The front half of a robot's forearm: it carries the wrist between two cheeks and houses two motors.

- Datum: rear joint face, forearm axis, upright mid-plane.
- Rear: bolts to a 134 × 126 mm flange with a 104 mm spigot, 4 mm long, which squeezes a 4 mm rubber cable grommet to 3.4 mm against the fork. Four M8 at 56 mm sideways, 53 mm up and down. A 6 mm dowel 60 mm to the left, looking forward.
- Wrist: its cross axis lies 292 mm ahead. It is 84 mm wide and sweeps a 69 mm radius.
- Wrist bearings: 72 mm pilots on that axis, with flanges on faces 52 mm either side of the mid-plane, eight M5 on an 84 mm circle.
- Motors: 60 mm square, 94 mm long, lying across at 92 and 177 mm, on plates with M5 at ±22 and ±42 mm on the same faces: the rear motor on the right one, the front motor on the left.
- Belts run outside the cheeks under sealed covers. Cables enter from the rear.
- Outlet box on top, 65 mm above the axis: four M4 at 64 and 130 mm, 38 mm either side; two 22 mm cable ways at 88 mm, 15 mm either side.
- Small parts: a socket bar on the left 52 mm face, two M4 at 74 mm, 42 mm up and down; an earth lug on the right one, M5 at 152 mm, 40 mm down; on top of the right cheek a hose guide, M6 at 276 mm, and a 5 mm slot at 293 mm as the wrist's zero mark.
- Bending at the rear: 160 N m peak. Every gram loads the elbow.
- IP54. 400 a year.

This is a hollow box that turns into a fork, and weight matters. I cast it in A356 around sand cores, parted between the cheeks, and have it brought to T6 before milling. A die would not pay at 400 a year.

Each cheek's web lies between 44 and 52 mm from the mid-plane. That clears the wrist by 2 mm a side and gives 8 mm of thread for M5. The motors pass through windows 68 mm high. Even there, the four strips of web left above and below give 4 × 8 × 29 × 48.5² = 2.2 × 10⁶ mm⁴, so 160 N m makes about 5 MPa. Casting sets the walls, not stress: about 5 mm in roof and floor.

A 5 mm wall closes the motor bay 70 mm from the wrist axis, just outside the sweep. Outside the webs a 7 mm rim stands out to 67 mm, swelling round each cover screw, and gives the covers one flat face to seal on.

The part in CadQuery (millimetres):

```python
"""Wrist fork. x runs forward along the forearm axis, with the rear joint face at x = 368; y runs to the left and z up."""

import math
import cadquery as cq

FOREARM = 660
STOCK, DRAFT, COVE, LEAD_IN, DRILL_POINT = 2.5, 1.2, 3, 0.5, 140
PITCHES = {3: 0.5, 4: 0.7, 5: 0.8, 6: 1, 8: 1.25, 10: 1.5, 12: 1.75, 14: 2, 16: 2}
GAUGE = 5  # each axis stands at zero when a pin or blade of this size lies in the marks of both its links


class Holes:
    """Holes that go into a face; depth is the thread's if they are tapped, and head is a counterbore (diameter, depth)."""

    def __init__(self, face, spots, d, depth, tapped=False, through=False, head=None, above=0):
        self.face = face
        self.spots = spots
        self.d = d
        self.depth = depth
        self.tapped = tapped
        self.through = through
        self.head = head
        self.above = above

    @property
    def pitch(self):
        return PITCHES[self.d]

    @property
    def drill(self):
        return round(self.d - self.pitch, 1) if self.tapped else self.d

    @property
    def drilled(self):
        return self.depth + 3 * self.pitch if self.tapped and not self.through else self.depth


class Seat:
    """A round bore that goes into a face, with a lead-in."""

    def __init__(self, face, d, depth):
        self.face = face
        self.d = d
        self.depth = depth


def near(y, x=0, z=0):
    return cq.Plane((x, y, z), (1, 0, 0), (0, -1, 0))


def far(y, x=0, z=0):
    return cq.Plane((x, y, z), (1, 0, 0), (0, 1, 0))


def top(z, x=0, y=0):
    return cq.Plane((x, y, z), (1, 0, 0), (0, 0, 1))


def rear(x, y=0, z=0):
    return cq.Plane((x, y, z), (0, -1, 0), (-1, 0, 0))


def polar(r, angle):
    return r * math.cos(math.radians(angle)), r * math.sin(math.radians(angle))


def circle_of(d, count):
    return [polar(d / 2, 180 / count + 360 * k / count) for k in range(count)]


def corners(a, b):
    return [(a, b), (-a, b), (-a, -b), (a, -b)]


JOINT_X = 368
JOINT_PILOT = 104
FORK_HALF = 67
FORK_HIGH = 63
JOINT_SPOTS = corners(56, 53)
SPIGOT = 4
GROMMET_GAP = 3.4
FORK_THROAT = 92
FORK_PILOT = Seat(rear(JOINT_X), JOINT_PILOT, SPIGOT + GROMMET_GAP)
FORK_TAPS = Holes(rear(JOINT_X), JOINT_SPOTS, 8, 19, tapped=True)
FORK_PIN = Holes(rear(JOINT_X), [(-60, 0)], 6.05, 9)  # the dowel is tight in the flange behind and slides in here
COVER_X, BAY_X, CHEEK, WEB, FORK_WALL, BAY_WINDOW = 393, (381, 585), 44, 52, 5, (410, 579, 34)
BAY_HIGH, BAY_MOUTH, POCKET_X, POCKET_HALF, RIM, SIDE_BOSS = 59, (122, 88, 13), 418, 49, 7, 11
SIDE_SPOTS = [(x, s * 56) for x in (408, 563) for s in (1, -1)] + [(FOREARM + 56, 0)]
SIDES = [near(-FORK_HALF), far(FORK_HALF)]
SIDE_TAPS = [Holes(side, SIDE_SPOTS, 4, 9, tapped=True) for side in SIDES]
WEBS = [near(-WEB, FOREARM), far(WEB, FOREARM)]
CHEEK_BORES = [Seat(web, 72, WEB - CHEEK + 1) for web in WEBS]
CHEEK_TAPS = [Holes(web, circle_of(84, 8), 5, WEB - CHEEK, tapped=True, through=True) for web in WEBS]
J6_MOTOR_X = 460
J5_MOTOR_X = 545
MOTOR_PLATE_SPOTS = corners(22, 42)
MOTOR_MOUNTS = [near(-WEB, J6_MOTOR_X), far(WEB, J5_MOTOR_X)]
MOTOR_PLATE_TAPS = [Holes(mount, MOTOR_PLATE_SPOTS, 5, WEB - CHEEK, tapped=True, through=True) for mount in MOTOR_MOUNTS]
SOCKET_BAR_X = 442
SOCKET_BAR_TAPS = Holes(far(WEB, SOCKET_BAR_X), [(0, 42), (0, -42)], 4, WEB - CHEEK, tapped=True, through=True)
FORK_EARTH_TAP = Holes(near(-WEB), [(520, -40)], 5, WEB - CHEEK, tapped=True, through=True)
FORK_LUG, FORK_PLAQUE, FORK_MARK = (372, 391, 78, 12), (536, 582, 66, 30), (652, 674, 73)
FORK_TOP_PAD, FORK_TOP_TAP = (636, 656, 66), Holes(top(65), [(644, -51)], 6, 9.5, tapped=True, head=(11, 0), above=3)  # for a hose guide, shut by a screw
J5_MARK_X, J5_MARK_Z = 1, 62
NOTCH_LENGTH = 25
BOX_X = (437, 493)
BOX_HALF = 46
BOX_Z = 65
BOX_EAR = 10
BOX_SPOTS = [(x, s * 38) for x in (BOX_X[0] - 5, BOX_X[1] + 5) for s in (1, -1)]
BOX_TAPS = Holes(top(BOX_Z), BOX_SPOTS, 4, BOX_Z - BAY_HIGH, tapped=True, through=True)
BOX_WAY = Holes(top(BOX_Z), [(456, -15), (456, 15)], 22, BOX_Z - BAY_HIGH, through=True)


def block(x0, x1, y0, y1, z0, z1):
    return cq.Workplane().box(x1 - x0, y1 - y0, z1 - z0, centered=False).translate((x0, y0, z0))


def between(x0, x1, z0, z1, radius):
    return (
        cq.Sketch()
        .push([((x0 + x1) / 2, (z0 + z1) / 2)])
        .rect(x1 - x0, z1 - z0)
        .reset()
        .vertices()
        .fillet(radius)
        .reset()
    )


def turned(profile, plane, spots=((0, 0),)):
    """Revolves (radius, height) points about the plane's normal, at each spot."""
    cutter = cq.Workplane("XZ").polyline(profile).close().revolve(360, (0, 0, 0), (0, 1, 0)).val()
    return cq.Workplane(plane).pushPoints(list(spots)).eachpoint(lambda loc: cutter.moved(loc), True)


def drafted(section, y0, y1, angle=DRAFT):
    """A section in (x, z), drawn from y0 to y1 with foundry draft; section(inset) gives its outline."""
    inset = abs(y1 - y0) * math.tan(math.radians(angle))
    end = section(inset).moved(cq.Location(cq.Vector(0, 0, y0 - y1)))
    return cq.Workplane("XZ", origin=(0, y0, 0)).placeSketch(section(0), end).loft()


def bore(body, *seats):
    for seat in seats:
        r = seat.d / 2
        profile = [(0, -seat.depth), (r, -seat.depth), (r, -LEAD_IN), (r + LEAD_IN, 0), (0, 0)]
        body = body.cut(turned(profile, seat.face))
    return body


def drill(body, *patterns):
    """Threads are drawn plain at their major diameter, with the tap drill running on below them."""
    for holes in patterns:
        r, core = holes.d / 2, holes.drill / 2
        point = core / math.tan(math.radians(DRILL_POINT / 2))
        if holes.through:
            profile = [(0, -holes.depth - 0.5), (r, -holes.depth - 0.5)]
        else:
            profile = [(0, -holes.drilled - point), (core, -holes.drilled)]
            if holes.tapped:
                profile += [(core, -holes.depth), (r, -holes.depth)]
        if holes.head:
            profile += [(r, -holes.head[1]), (holes.head[0] / 2, -holes.head[1]), (holes.head[0] / 2, holes.above)]
        else:
            profile += [(r, holes.above)]
        body = body.cut(turned(profile + [(0, holes.above)], holes.face, holes.spots))
    return body


def fork_side(x, half):
    """From x to a round end about the wrist's cross axis."""
    wire = (
        cq.Workplane()
        .moveTo(x, -half)
        .lineTo(FOREARM, -half)
        .threePointArc((FOREARM + half, 0), (FOREARM, half))
        .lineTo(x, half)
        .close()
        .val()
    )
    return cq.Sketch().face(wire)


def fork_rim(inset):
    """Inside the rim on which a cover seals; it swells round each screw."""
    boss = SIDE_BOSS / 2 + inset
    corner_x = SIDE_SPOTS[0][0]
    return (
        fork_side(COVER_X + RIM + inset, FORK_HIGH - RIM - inset)
        .push([(x - 10, y) for x, y in SIDE_SPOTS[:2]])
        .slot(20, 2 * boss, mode="s")
        .reset()
        .push(SIDE_SPOTS[2:])
        .circle(boss, mode="s")
        .reset()
        .vertices()
        .filter(lambda v: abs(v.X - FOREARM) > 1 and abs(v.X - corner_x) > 0.1)
        .fillet(COVE - inset)
        .reset()
    )


def fork_pad(x0, x1, z, half):
    return drafted(lambda t: between(x0 + t, x1 - t, FORK_HIGH - 8 + t, z - t, 2 - t), 0, -half)


def fork_body():
    """The casting's outside, with the room between the cheeks still filled."""
    side, high = FORK_HALF + STOCK, FORK_HIGH + 1.4
    body = drafted(lambda t: fork_side(JOINT_X - STOCK - 1.4 + t, high - t), 0, -side)
    for x0, x1, z, half in (FORK_LUG, FORK_PLAQUE, (BOX_X[0] - BOX_EAR - 1, BOX_X[1] + BOX_EAR + 1, BOX_Z + STOCK + 1, BOX_HALF + 1)):
        body = body.union(fork_pad(x0, x1, z + 0.5, half))
    body = body.union(body.mirror("XZ"))
    for x0, x1, z in (FORK_MARK, FORK_TOP_PAD):
        body = body.union(fork_pad(x0, x1, z + 1, FORK_HALF - 6))
    recess = drafted(fork_rim, -side, -WEB - STOCK, 3)
    return body.cut(recess).cut(recess.mirror("XZ"))


def fork_room():
    x0, x1, half = BAY_WINDOW
    bay, mouth = [
        cq.Workplane("YZ", origin=(BAY_X[0], 0, 0))
        .rect(wide, high)
        .extrude(length)
        .edges("|X")
        .fillet(5)
        .faces("<X or >X")
        .edges()
        .fillet(COVE)
        for wide, high, length in ((2 * CHEEK, 2 * BAY_HIGH, BAY_X[1] - BAY_X[0]), BAY_MOUTH)
    ]
    deep = WEB + STOCK + 1
    window = block(x0, x1, -deep, deep, -half, half).edges("|Y").fillet(6)
    throat = (
        cq.Workplane("YZ", origin=(JOINT_X - 6, 0, 0))
        .circle(FORK_THROAT / 2)
        .extrude(BAY_X[0] + COVE + 1 - (JOINT_X - 6))
    )
    return bay.union(mouth).union(window).union(throat)


def fork_pocket():
    return (
        cq.Workplane("XZ", origin=(0, -WEB, 0))
        .placeSketch(fork_side(POCKET_X, POCKET_HALF))
        .extrude(FORK_HALF - WEB)
        .edges("|Y and <X")
        .fillet(8.5)
    )


part = (
    fork_body()
    .cut(fork_room())
    .cut(block(BAY_X[1] + FORK_WALL, FOREARM + 90, -CHEEK, CHEEK, -90, 90))
)

# Takes the machining stock off the joint face, the sides and the box's seat
part = (
    part.intersect(block(JOINT_X, FOREARM + 100, -FORK_HALF, FORK_HALF, -100, 100))
    .cut(block(BOX_X[0] - 24, BOX_X[1] + 24, -70, 70, BOX_Z, BOX_Z + 12))
    .cut(fork_pocket())
    .cut(fork_pocket().mirror("XZ"))
)

part = bore(part, FORK_PILOT, *CHEEK_BORES)
part = drill(part, FORK_TAPS, FORK_PIN, *SIDE_TAPS, *CHEEK_TAPS, *MOTOR_PLATE_TAPS, SOCKET_BAR_TAPS, FORK_EARTH_TAP, FORK_TOP_TAP, BOX_TAPS, BOX_WAY)

# A zero mark: a slot for the gauge, from its round end outwards
notch_z = J5_MARK_Z + GAUGE / 2
notch = (
    cq.Workplane("XY", origin=(FOREARM + J5_MARK_X, -CHEEK + 4 - NOTCH_LENGTH / 2, notch_z))
    .slot2D(NOTCH_LENGTH + GAUGE, GAUGE, 90)
    .extrude(FORK_MARK[2] + STOCK - notch_z)
)

result = part.cut(notch)
```
